A chain breaker needs a pin that drives chain rivets out under 9 kN and can be replaced when it wears. It slides in a 3.85 mm guide through the nose of a hollow screw; measured from the nose's face, the guide ends at a floor 6.5 mm up, where it is countersunk to 4.65 mm at 118°, and above which the bore is 8.5 mm, and the tip must travel from 2 mm inside the face to 24 mm beyond it, entering plate holes of 3.96 mm that may lie 0.7 mm off centre. A rotating M10 screw with a flat end of 40 HRC pushes from above and can come down to 13.5 mm from the face, while a return spring (8 mm outside, 7 inside, 5.5 long when solid) stands on the floor and must lift the pin; 50,000 a year, plus spares, working in grease and grit.

The 3.96 mm plate hole and the 3.85 mm guide settle the shank at 3.8 mm. At 9 kN it carries 790 MPa, so the pin is 100Cr6 bearing steel, cold headed, hardened, ground on shank and tip, and oiled.

The shank is 30.5 mm long: 6.5 through the nose and 24 beyond. Its tip tapers to 2.5 mm, which finds the hole from up to 0.73 mm off centre. That small flat sees 1830 MPa and wears first.

A 6.5 mm collar fits inside the spring and lands on the floor to end the stroke. It is 7.5 mm tall, so the spring stays 2 mm from solid. The 8.2 mm head covers the spring and still slides in the bore. Its top is 15.5 mm above the nose's face, so the pin bottoms 2 mm before the screw runs out of travel.

The head is crowned to a 60 mm radius. The turning screw touches it near the axis and passes on little twist.

CAD program (CadQuery, mm):

```python
"""Push pin, tip down. Origin on the axis, under the collar: 6.5 above the nose's face at the stroke's end."""

from math import radians, sqrt, tan
import cadquery as cq

FLOOR = 6.5
PIN_D = 3.8  # under the 3.96 pin of 420 chain
TIP_D, TIP_ANGLE = 2.5, 30  # the taper finds the plate's hole of a 420 link that lies 0.7 off centre
COLLAR_D, COLLAR_H, COLLAR_ROOT_R = 6.5, 7.5, 0.3  # pilots the spring, and ends the stroke before that is solid
PIN_HEAD_D, PIN_HEAD_H, PIN_EDGE_R = 8.2, 1.5, 0.2
CROWN_R = 60  # the crowned head takes the screw's flat end near the axis, so that little twist reaches the tip
REACH = 24
PIN_L = REACH + FLOOR
PIN_TOP = COLLAR_H + PIN_HEAD_H
TIP_L = (PIN_D - TIP_D) / 2 / tan(radians(TIP_ANGLE))
CROWN_H = CROWN_R - sqrt(CROWN_R**2 - (PIN_HEAD_D / 2) ** 2)
CROWN_MID = (PIN_HEAD_D / 4, PIN_TOP - CROWN_R + sqrt(CROWN_R**2 - (PIN_HEAD_D / 4) ** 2))

part = (
    cq.Workplane("XZ")
    .polyline([
        (0, PIN_TOP), (0, -PIN_L), (TIP_D / 2, -PIN_L), (PIN_D / 2, TIP_L - PIN_L), (PIN_D / 2, 0),
        (COLLAR_D / 2, 0), (COLLAR_D / 2, COLLAR_H), (PIN_HEAD_D / 2, COLLAR_H),
        (PIN_HEAD_D / 2, PIN_TOP - CROWN_H),
    ])
    .threePointArc(CROWN_MID, (0, PIN_TOP))
    .close()
    .revolve(360, (0, 0, 0), (0, 1, 0))
)

# the round edges of the collar and the head, then the collar's root
part = part.edges().filter(lambda e: e.IsClosed() and e.radius() > PIN_D / 2 + 0.01).fillet(PIN_EDGE_R)
part = (
    part.edges()
    .filter(lambda e: e.IsClosed() and abs(e.Center().z) < 0.01 and e.radius() < PIN_D / 2 + 0.01)
    .fillet(COLLAR_ROOT_R)
)

result = part
```
